Between a robot's wrist camera and its gripper's palm sits a motor. Design the piece that houses it and carries the palm. Datum: the camera's face, z toward the palm.

- Camera: 75 across; a centring boss 53.94 × 2; four M4 threads, 9 deep, on a 64 circle at 60, 120, 240 and 300°.
- Motor: 53 × 32, output face at z 35, with a 13.97 nose 3.5 long; four M3 threads on a 45 circle at the same angles. Its lead leaves the side near 258° and plugs into the camera at (4, −30.5), with slack.
- Palm: foot at z 38.5, split down the middle, with a 19 bore and M3 threads at (±17, ±9). A 19 mm bearing in that bore rests at z 41.5 and pushes down with up to 1.3 kN.

Stay within the camera's 75 mm. Gripper and load together weigh up to 5 kg, in splash water. 4,000 a year.

It is a cup turned from 6061-T6 bar, 75 outside and 54 inside, open toward the camera and centred on its boss. The 10.5 mm wall has room for four long M4 screws at radius 32; their heads sink 5 mm into the top.

The roof is 3.5 mm thick, from the motor's face to the palm's foot. A 14 mm bore centres the motor's nose. On top stands a spigot, 18.96 across and 3 high. It enters the palm's 19 bore, so it centres both halves, and its end is the bearing's seat. Between its broken edges that ring has 97 mm², so the bearing's 1.3 kN on it is 1,300 / 97 mm² = 13 MPa.

The palm's screws come from inside. Their heads are countersunk 0.2 below the roof's underside, or the motor would not sit flat.

For the lead, a pocket 20 wide is milled beside the motor out to 34 mm from the axis, above the camera's socket. It leaves 3 mm of wall, 2.5 mm at the chamfer round the top, and 2 mm beside the sunk heads of the two nearest M4 screws. The body is anodised black.

Left bare, the camera's joint and the roof's screw holes would let splash water creep in and reach the lead's plug. So the camera's face, under the cup's rim, and the motor's output face each get a thin film of neutral-cure silicone flange sealant at assembly. It runs unbroken round every screw hole, and stays off the motor's nose and the camera's socket. An anaerobic sealant would hardly cure on the anodised cup. Whoever takes the cup or the motor off cleans the faces and lays a new film.

CAD program (CadQuery, mm):

```python
"""Gripper body. Here z starts at the camera's far side: the camera's face, the brief's datum, lies on z = 13.5."""

import math
import cadquery as cq

CLEARANCE = {2.5: 2.7, 3: 3.4, 4: 4.5, 6: 6.6}
BREAK = 0.3  # broken edge
LEAD_IN = 0.5


def polar(radius, degrees):
    return radius * math.cos(math.radians(degrees)), radius * math.sin(math.radians(degrees))


def around(circle, angles):
    return [polar(circle / 2, a) for a in angles]


CAMERA = 75
CAMERA_THICK = 13.5
BODY_TOP, BODY_BORE, BODY_ROOF = 52, 54, 3.5
BODY_SPOTS, BODY_SINK = around(64, [60, 120, 240, 300]), 5
LEAD_WAY, LEAD_WAY_REACH, LEAD_WAY_RADIUS = 20, 34, 4.5  # beside the motor, for the slack of its lead
MOTOR_NOSE = 14
MOTOR_FACE, MOTOR_SPOTS = BODY_TOP - BODY_ROOF, around(45, [60, 120, 240, 300])
KNUCKLE_PIVOT = (30.6, 75)
PALM_SCREW = 3
PALM_FEET = [(x, -9) for x in (-17, 17)]
WORM_BEARING = (6, 19, 6)
WORM_SPAN = 28
WORM_SEATS = (KNUCKLE_PIVOT[1] - WORM_SPAN / 2 - WORM_BEARING[2], KNUCKLE_PIVOT[1] + WORM_SPAN / 2)


def broken(profile):
    """A turned profile of (diameter, z) corners; a third number is the chamfer of that corner."""
    points = []
    for before, corner, after in zip(profile[-1:] + profile[:-1], profile, profile[1:] + profile[:1]):
        for other in (before, after) if len(corner) > 2 else ():
            share = corner[2] / math.hypot((other[0] - corner[0]) / 2, other[1] - corner[1])
            points.append((corner[0] + (other[0] - corner[0]) * share, corner[1] + (other[1] - corner[1]) * share))
        if len(corner) == 2:
            points.append(corner)
    return points


def revolved(profile):
    """Revolves a profile about the z axis."""
    points = [(d / 2, z) for d, z in broken(profile)]
    return cq.Workplane("XZ").polyline(points).close().revolve(360, (0, 0, 0), (0, 1, 0))


def gripper_body_profile():
    """The spigot on its roof centres the palm and carries the worm's lower bearing."""
    spigot = WORM_BEARING[1] - 0.04
    return [(BODY_BORE, CAMERA_THICK, LEAD_IN), (CAMERA, CAMERA_THICK, LEAD_IN), (CAMERA, BODY_TOP, 3), (spigot, BODY_TOP), (spigot, WORM_SEATS[0], BREAK),
            (MOTOR_NOSE, WORM_SEATS[0], BREAK), (MOTOR_NOSE, MOTOR_FACE, BREAK), (BODY_BORE, MOTOR_FACE)]


def countersunk_head(size):
    """ISO 10642: diameter and angle."""
    return 2.24 * size, 90


FOOT_SPOTS = [(x, side * y) for x, y in PALM_FEET for side in (1, -1)]
FOOT_SINK = 0.2  # the screws' heads lie under the face that the motor sits on


def make_gripper_body():
    """At assembly, silicone sealant under its rim and on the motor's face keeps splash water out."""
    head, angle = countersunk_head(PALM_SCREW)
    top = cq.Workplane("XY", origin=(0, 0, BODY_TOP))
    motor_face = cq.Workplane("XY", origin=(0, 0, MOTOR_FACE)).workplane(invert=True)
    lead_way = (
        cq.Workplane("XY", origin=(0, -LEAD_WAY_REACH, CAMERA_THICK))
        .box(LEAD_WAY, LEAD_WAY, MOTOR_FACE - CAMERA_THICK, centered=(True, False, False))
        .edges("|Z")
        .fillet(LEAD_WAY_RADIUS)
    )
    return (
        revolved(gripper_body_profile())
        .copyWorkplane(top)
        .pushPoints(BODY_SPOTS)
        .cboreHole(CLEARANCE[4], 8, BODY_SINK)
        .copyWorkplane(top)
        .pushPoints(MOTOR_SPOTS)
        .hole(CLEARANCE[PALM_SCREW], BODY_ROOF)
        .copyWorkplane(motor_face)
        .pushPoints(FOOT_SPOTS)
        .cskHole(CLEARANCE[PALM_SCREW], head + 2 * FOOT_SINK, angle)
        .cut(lead_way)
    )


result = make_gripper_body()
```
